The robot's base axis turns on a greased hollow reducer. I need a pipe that lines the hole, so that the grease can't get into it.

Measure from the shoulder face under the turret's floor, downward. Above that face the turret has a 50 H7 bore, 14 mm deep; the face itself lies in a recess 58 mm across and 1 mm deep. The pipe hangs from there and turns with the turret. Between 87 and 95 mm down, a 50 mm lip seal in the standing part of the reducer must run on it. From 13 to 85 mm down, the input gear spins round it with a bore of 54 mm.

The turret turns at up to 210°/s. The pipe carries no load besides the seal's drag, and below the seal there is about 50 mm of room. The middle may stay open. We build 1,200 a year.

The pipe has to hold itself in the turret, run true in a seal and stay clear of a spinning gear. Mild steel tube does this cheaply. The seal's lip moves at only π × 0.05 × 35 / 60 = 0.09 m/s, so the track needs no hardening. I turn it from tube, which leaves little to bore out, and zinc plate it. Zinc is too soft for the lip and would wear off under it, so the seal's track, from 86 to 96 mm down, is then plunge ground to bare steel, to Ra 0.2 to 0.8 µm, without a spiral that could pump grease.

The top is 50.05 mm over 16 mm, which gives a press of 0.025 to 0.05 mm in the H7 bore. A collar of 56 × 4 mm stops it at the shoulder and fits the 58 mm recess. Below the collar the pipe is 50 mm outside, so the gear clears it by 2 mm all round. It ends at 101 mm, 6 mm past the seal. A bore of 44 mm leaves a 3 mm wall. The upper end has 0.8 mm chamfers. For the seal such a chamfer is too small at the lower end: it would start at 48.4 mm, where a 50 mm lip needs 46.5 mm, so the lip could catch and turn over as the seal is pushed on. That end therefore has a taper from 50 to 46.5 mm at 20° a side, which takes 4.8 of the 6 mm past the seal and stays clear of the ground track. The wall thins to 1.25 mm there, so the bore's lower edge has a chamfer of only 0.5 mm.

The model, in build123d:

```python
"""Pipe that keeps grease out of the base axis's hole. z = 0 is the shoulder face and z points up, so depths below it are negative."""

import math
from typing import NamedTuple
from build123d import *

class Bore(NamedTuple):
    """A round pocket from its mouth to its floor; a fit is H7 and has a lead-in."""
    side: str
    mouth: float
    floor: float
    d: float
    centre: tuple = (0, 0)
    fit: bool = False


class Flat(NamedTuple):
    """A milled face: all within the corners that stands above the level comes off. Walled: it ends at shoulders."""
    side: str
    level: float
    corners: list
    above: float = 8
    walled: bool = False


class Notch(NamedTuple):
    """A radial slot beside a joint's seam. With the axis at its zero, one flat key enters the slots of both links."""
    side: str
    level: float
    inner: float
    outer: float
    angle: float
    centre: tuple = (0, 0)


class Slot(NamedTuple):
    """A straight slot from its mouth to its floor, with round ends."""
    side: str
    mouth: float
    floor: float
    ends: list
    width: float


class Vee(NamedTuple):
    """A straight groove of 90 degrees from its mouth to its root; both ends run out of the metal."""
    side: str
    mouth: float
    root: float
    ends: list


class Round(NamedTuple):
    """A turned piece: (diameter, z) along its outside and its bore, and the chamfer on its square edges."""
    outside: list
    bore: list
    edge: float = 0.5


def polar(radius, angle, centre=(0, 0)):
    return centre[0] + radius * math.cos(math.radians(angle)), centre[1] + radius * math.sin(math.radians(angle))


def sign(side):
    return -1 if side[0] == "-" else 1


LEAD_IN = 0.5
PITCH = {3: 0.5, 4: 0.7, 5: 0.8, 6: 1, 8: 1.25, 10: 1.5, 12: 1.75, 16: 2}
TAP_DRILL = {3: 2.5, 4: 3.3, 5: 4.2, 6: 5, 8: 6.8, 10: 8.5, 12: 10.2, 16: 14}
NOTCH = (6, 3)  # wide and deep, for the zeroing key
PIPE = Round([(46.5, -101), (50, -96.2), (50, -4), (56, -4), (56, 0), (50.05, 0), (50.05, 16)], [(45, -101), (44, -100.5), (44, 16)], 0.8)  # the taper at its lower end leads the seal's lip on
PLANES = {"X": Plane.YZ, "Y": Plane.XZ, "Z": Plane.XY}


def spot(axis, level, u=0, v=0):
    """The point at a level along an axis, with u and v on the two other axes."""
    return Vector({"X": (level, u, v), "Y": (u, level, v), "Z": (u, v, level)}[axis[-1]])


def seat(side, level, u=0, v=0, turn=0):
    """A place on a face: z points out of it, and x is turned from u toward v."""
    return Plane(spot(side, level, u, v), spot(side, 0, *polar(1, turn)), spot(side, sign(side))).location


def closed(bends):
    """The face inside a chain of points and three-point arcs."""
    edges = []
    for bend, following in zip(bends, bends[1:] + bends[:1]):
        if len(bend) == 3:
            edges.append(Edge.make_three_point_arc(*bend))
        edges.append(Edge.make_line(bend[-1], following[0]))
    return Face(Wire(edges))


def rounded(before, corner, after, radius):
    """Start, middle and end of the arc that rounds a corner."""
    a, b = (before - corner).normalized(), (after - corner).normalized()
    half = math.radians(a.get_angle(b)) / 2
    leg = radius / math.tan(half)
    return [corner + a * leg, corner + (a + b).normalized() * (radius / math.sin(half) - radius), corner + b * leg]


def outline(corners):
    """A polygon of corners (u, v) or (u, v, radius)."""
    p = [Vector(c[:2]) for c in corners]
    return closed([rounded(p[k - 1], p[k], p[(k + 1) % len(p)], c[2]) if c[2:] and c[2] else [p[k]] for k, c in enumerate(corners)])


def hull(circles):
    """A band drawn anticlockwise round circles (u, v, radius)."""
    normals = [math.degrees(math.atan2(b[1] - a[1], b[0] - a[0]) - math.acos((a[2] - b[2]) / math.dist(a[:2], b[:2]))) for a, b in zip(circles, circles[1:] + circles[:1])]
    return closed([[Vector(polar(c[2], normals[k - 1] + (normals[k] - normals[k - 1]) % 360 * f, c)) for f in (0, 0.5, 1)] for k, c in enumerate(circles)])


def block(axis, sketch, start, end, draft=0, edge=0):
    """A sketch extruded along an axis; it narrows by the draft toward its end, whose edge is rounded."""
    with BuildPart() as b:
        extrude(sketch, abs(end - start), dir=(0, 0, 1), taper=draft)
        if edge:
            fillet(b.faces().sort_by(Axis.Z)[-1].edges(), edge)
    plane = Plane(spot(axis, start), PLANES[axis[-1]].x_dir, PLANES[axis[-1]].z_dir)
    return plane * (b.solid() if plane.z_dir.dot(spot(axis, end - start)) > 0 else b.solid().mirror(Plane.XY))


def turned(profile, axis="Z", centre=(0, 0), mode=Mode.ADD):
    """A profile of corners (radius, level) revolved about an axis."""
    origin, along, out = spot(axis, 0, *centre), spot(axis, 1), spot(axis, 0, *polar(1, 0 if axis == "Z" else 100))
    revolve(Plane(origin, out, out.cross(along)) * outline(profile), Axis(origin, along), mode=mode)


def pitch_of(holes):
    return holes.fine or PITCH[holes.d]


def drill_depth(holes):
    """How deep the drill's full diameter goes."""
    return holes.deep or holes.depth + (3 * pitch_of(holes) if holes.kind == "tapped" else 1 if holes.kind == "reamed" else 0)


def drill_size(holes):
    if "tapped" in holes.kind:
        return holes.d - holes.fine if holes.fine else TAP_DRILL[holes.d]
    return round(holes.d - 0.2, 1) if holes.kind == "reamed" else holes.d


def seats(holes, lift=0, on=Pos()):
    """The places at the holes' mouths, or so far above them."""
    return [on * Rot(*holes.tilt).inverse() * seat(holes.side, holes.level + sign(holes.side) * lift, *point) for point in holes.points]


def notch_ends(notch):
    return [polar(r, notch.angle, notch.centre) for r in (notch.outer, notch.inner)]


def cutter(cut):
    """What one machining feature takes away."""
    if isinstance(cut, Flat):
        return [block(cut.side, outline(cut.corners), cut.level, cut.level + sign(cut.side) * cut.above)]
    if isinstance(cut, Slot):
        return [block(cut.side, hull([(*end, cut.width / 2) for end in cut.ends]), cut.floor, cut.mouth)]
    if isinstance(cut, Vee):
        (start, end), deep = (spot(cut.side, cut.root, *point) for point in cut.ends), abs(cut.mouth - cut.root)
        return [Solid.extrude(Plane(start, spot(cut.side, sign(cut.side)), end - start) * outline([(0, 0), (deep, -deep), (deep, deep)]), end - start)]
    if isinstance(cut, Notch):
        return [block(cut.side, hull([(*end, NOTCH[0] / 2) for end in notch_ends(cut)]), cut.level - sign(cut.side) * NOTCH[1], cut.level + sign(cut.side))]
    r = cut.d / 2
    if isinstance(cut, Bore):
        deep, places = abs(cut.mouth - cut.floor), [seat(cut.side, cut.mouth, *cut.centre, 10)]
        profile = [(0, 0), *([(r + LEAD_IN, 0), (r, -LEAD_IN)] if cut.fit else [(r, 0)]), (r, -deep), (0, -deep)]
    else:
        places = [place * Rot(0, 0, 10) for place in seats(cut)]
        profile = [(0, cut.above), *([(cut.spot / 2, cut.above), (cut.spot / 2, 0)] if cut.spot else []), *([(r, 0), (r, -cut.depth)] if cut.depth else [])]
        core, deep = drill_size(cut) / 2, drill_depth(cut)
        profile += [(core, -cut.depth), (core, -deep), (0, -deep - core / math.tan(math.radians(cut.point / 2)))] if deep > cut.depth else [(0, -deep)]
    tool = Solid.revolve(Plane.XZ * outline(list(dict.fromkeys(profile))), 360, Axis.Z)
    return [place * tool for place in places]


def machine(*cuts):
    for cut in cuts:
        add(cutter(cut), mode=Mode.SUBTRACT)


def contour(piece):
    """A turned piece's outside and bore as (radius, z), with its square outer edges chamfered."""
    loop = [Vector(d / 2, z) for d, z in piece.outside + piece.bore[::-1]]
    chains = [], []
    for k, p in enumerate(loop):
        a, b = loop[k - 1] - p, loop[(k + 1) % len(loop)] - p
        square = p.X > 0 and b.cross(a).Z > 0 and abs(a.get_angle(b) - 90) < 1 and min(a.length, b.length) > 2.2 * piece.edge
        corner = [p + a.normalized() * piece.edge, p + b.normalized() * piece.edge] if square else [p]
        chains[k >= len(piece.outside)].extend((q.X, q.Y) for q in corner)
    return chains[0], chains[1][::-1]


def lathed(piece):
    outside, bore = contour(piece)
    turned(outside + bore[::-1])


def round_piece(piece, *cuts):
    with BuildPart() as p:
        lathed(piece)
        machine(*cuts)
    return p.part


result = round_piece(PIPE)
```
